At each end of a row of fan modules, a gap remains between the last module and the side of the sheet-metal cage around the row. This part guides that module, holds one side of its latch and closes the gap at the mouth against air and radio noise.

Measured from the module's middle plane (x), the mouth (y) and mid-height (z):

- module flank at x = 20.6, with 0.2–0.4 mm of play;
- cage side's inner face at x = 25.0, bent into the roof at an inner radius of 0.8 mm; at one end of the row a supply's catch comes through it to x = 24.6 at y = 6–11;
- floor and roof 41.1 mm apart, 1.0 and 0.8 mm thick, with 2.6 mm holes countersunk outside at x = 21.3, y = 12 and 44; both stay flush outside;
- latch barb 4 mm wide at z = 0, reaching x = 21.8 at y = 4.4–7.1 and pulling outward with 50 N.

One part should serve both ends: 10,000 a year.

One face guides and one gap needs closing, so an L of 0.8 mm galvanised steel does both. The long leg stands at x = 20.9 to 21.7, which leaves the module 0.3 mm of play, and runs 58 mm into the bay. The short leg turns outward at the mouth and ends 0.1 mm from the cage side, so that the wall can be dropped in. It lies in front of the supply's catch. A square upper corner would run 0.3 mm into the bend between cage side and roof, and the wall would not seat. Both outer corners of the short leg are therefore cut off by 1 mm at 45 degrees: both, because the piece is also used turned over. At the floor this leaves a hole about 1 mm wide, too small to matter for air or radio noise.

A window from y = 3.6 to 8.2, 7 mm high, takes the barb; the barb's tip comes only about 0.1 mm out behind the sheet.

Two tabs on each edge enter the holes in floor and roof. All four are spread into the countersinks once the wall stands in place. They end flush with the roof's outside, and 0.2 mm short of the floor's.

Tabs and window are symmetrical about mid-height. Turned over, the same piece fits the other end of the row, so a single progressive die makes all 10,000.

The model, in CadQuery:

```python
"""End wall. x = 0 is the middle of its long leg, 21.3 from the module's middle plane; y = 0 is the mouth, z = 0 mid-height."""

import cadquery as cq

H = 43.7
PAN_T, COVER_T, WALL_T = 1.0, 0.8, 0.8
ROOF_Z = H - COVER_T - WALL_T                  # underside of the fan cage's roof
STAKE_Y = (12, 44)
STAKE_W = 2.4
STAKE_LAND = 0.25
CAGE_HALF = 94.2
FAN_PITCH, DIVIDER_W, DIVIDER_L = 45.6, 3.8, 58
END_X = 2 * FAN_PITCH - DIVIDER_W / 2 + WALL_T / 2         # middle of an end wall, from the cage's centre
BAY_H = ROOF_Z - PAN_T
BARB_W = 4
FAN_WINDOW = (3.6, 8.2)                                    # the barb's seat in the bay wall

# Sheet of thickness WALL_T, bent at an inner radius WALL_T
flange_x = CAGE_HALF - WALL_T - 0.1 - END_X
wall = (
    cq.Workplane("XY")
    .polyline([
        (-WALL_T / 2, 0),
        (flange_x, 0),
        (flange_x, WALL_T),
        (WALL_T / 2, WALL_T),
        (WALL_T / 2, DIVIDER_L),
        (-WALL_T / 2, DIVIDER_L),
    ])
    .close()
    .extrude(BAY_H / 2, both=True)
    .edges("|Z").edges(cq.selectors.NearestToPointSelector((WALL_T / 2, WALL_T, 0)))
    .fillet(WALL_T)
    .edges("|Z").edges(cq.selectors.NearestToPointSelector((-WALL_T / 2, 0, 0)))
    .fillet(2 * WALL_T)
    .faces(">X").edges("|Y").chamfer(1)        # the short leg's corners, clear of the bend between cage side and roof
)

# Tabs on both edges, spread into the countersinks of floor and roof
edge, w, flare = BAY_H / 2, STAKE_W / 2, WALL_T - STAKE_LAND
head = [(w, edge + STAKE_LAND), (w + flare, edge + WALL_T)]
right = [(u, -v) for u, v in head[::-1]] + head
for y in STAKE_Y:
    tabs = (
        cq.Workplane("YZ", origin=(0, y, 0))
        .polyline(right + [(-u, -v) for u, v in right])
        .close()
        .extrude(WALL_T / 2, both=True)
    )
    wall = wall.union(tabs)

# The barb's window
window = (
    cq.Workplane("YZ", origin=(0, sum(FAN_WINDOW) / 2, 0))
    .rect(FAN_WINDOW[1] - FAN_WINDOW[0], BARB_W + 3)
    .extrude(WALL_T / 2, both=True)
)
wall = wall.cut(window)

result = wall
```
